A lever swings the whistle cap off a kettle's spout, and your bracket carries it. Origin at the pivot's middle; x points back to the kettle, z away from the spout.

- Spout: a flat at z = -17.3, 9.3 mm wide, from x = -7.5 to 11.5. Stay behind x = -6, where the cap closes.
- Lever: a channel 14 mm wide, which must turn freely.
- Pivot: a rivet with a 3 mm shank, 16 mm long, and a 2.4 mm tail that is upset on the far side.
- Spring: its 1 mm cross bar needs a seat near x = 9.8, z = -15.3. It thrusts down and back with up to about 25 N.
- Open stop: at 90 degrees a tooth on the lever's far cheek, 5.5 to 7 mm from the middle, presses at z = 0, about 10 mm behind the pivot, with up to 55 N.

Steam and splashes are constant. Quantity: 100,000 a year.

All five tasks fit one folded strip, so I choose 1.5 mm 304 in a progressive die, with 1.5 mm inside bends. A U, 17.5 mm wide, leaves 14.5 mm between its ears, or 0.25 mm on each side of the lever. The floor lies on the spout's flat, ready for spot welds.

The near ear has a 3.2 mm hole and the far one 2.6 mm. The rivet's shoulder therefore stops against the far ear, and upsetting the tail can't pinch the lever.

Behind the floor a lip, 7 mm wide and 5 mm high, turns up. The spring's bar sits in its inside corner and can't slide back. The far ear carries a lug, 3 mm high, which bends inward under the tooth. At 55 N and about 4.1 mm from the ear, it sees 55 x 4.1 / 2.25 = 100 MPa in bending, well below yield.

The model, in CadQuery:

```python
"""Hinge bracket."""

import cadquery as cq

SPOUT_D = 28
FLAT_DEPTH = 0.8
PIVOT_UP = 30.5
STRIP_T, BEND_R = 1.5, 1.5
BRACKET_W, EAR_R, EAR_LEAN, FLOOR_FRONT = 17.5, 5.5, 4, -5
LUG_X = 8
LUG_H = 3
LUG_L = 4.5
LIP_W, LIP_H = 7, 5  # the spring's seat, behind the floor
RIVET_D = 3
TAIL_D = 2.4
PIVOT_PLAY = 0.2
FLOOR_W = BRACKET_W - 2 * (STRIP_T + BEND_R)
FLOOR_Z = SPOUT_D / 2 - FLAT_DEPTH - PIVOT_UP
OUTER_R = BEND_R + STRIP_T
CORNER = (EAR_LEAN + EAR_R, FLOOR_Z + OUTER_R)
UP = (True, True, False)


def channel(length, width, height):
    """A U folded from strip, standing on the floor's underside."""
    outside = (
        cq.Workplane("XY", origin=(0, 0, FLOOR_Z))
        .box(length, width, height, centered=UP)
        .edges("|X and <Z")
        .fillet(OUTER_R)
    )
    inside = (
        cq.Workplane("XY", origin=(0, 0, FLOOR_Z + STRIP_T))
        .box(length, width - 2 * STRIP_T, height, centered=UP)
        .edges("|X and <Z")
        .fillet(BEND_R)
    )
    return outside.cut(inside)


def ear_outline():
    front, rear, root = EAR_LEAN - EAR_R, EAR_LEAN + EAR_R, FLOOR_Z + OUTER_R
    leg = (
        cq.Workplane("XZ")
        .polyline([(EAR_R, 0), (-EAR_R, 0), (front, root), (front, FLOOR_Z), (rear, FLOOR_Z), (rear, root)])
        .close()
        .extrude(BRACKET_W, both=True)
    )
    return cq.Workplane("XZ").circle(EAR_R).extrude(BRACKET_W, both=True).union(leg)


def bent_strip(plane, centre, end, turn):
    """The section of a strip along x, bent about centre towards +y (turn 1) or -y (turn -1)."""
    x, y = centre
    return (
        cq.Workplane(plane)
        .moveTo(0, y - turn * OUTER_R)
        .lineTo(x, y - turn * OUTER_R)
        .tangentArcPoint((OUTER_R, turn * OUTER_R))
        .lineTo(x + OUTER_R, end)
        .lineTo(x + BEND_R, end)
        .lineTo(x + BEND_R, y)
        .tangentArcPoint((-BEND_R, -turn * BEND_R))
        .lineTo(0, y - turn * BEND_R)
        .close()
    )


lug_end = (BRACKET_W - STRIP_T) / 2 - LUG_L
lug = bent_strip("XY", (LUG_X, BRACKET_W / 2 - OUTER_R), lug_end, -1).extrude(-LUG_H)
floor = bent_strip("XZ", CORNER, FLOOR_Z + LIP_H, 1).extrude(LIP_W / 2, both=True)
floor_front = cq.Workplane("XY", origin=(0, 0, FLOOR_Z)).box(-2 * FLOOR_FRONT, FLOOR_W, STRIP_T, centered=UP)

bracket = (
    channel(4 * EAR_R, BRACKET_W, PIVOT_UP)
    .intersect(ear_outline())
    .union(lug)
    .union(floor)
    .union(floor_front)
)
for side, d in ((1, RIVET_D), (-1, TAIL_D)):
    bracket = bracket.cut(cq.Workplane("XZ").circle((d + PIVOT_PLAY) / 2).extrude(side * BRACKET_W))

result = bracket
```
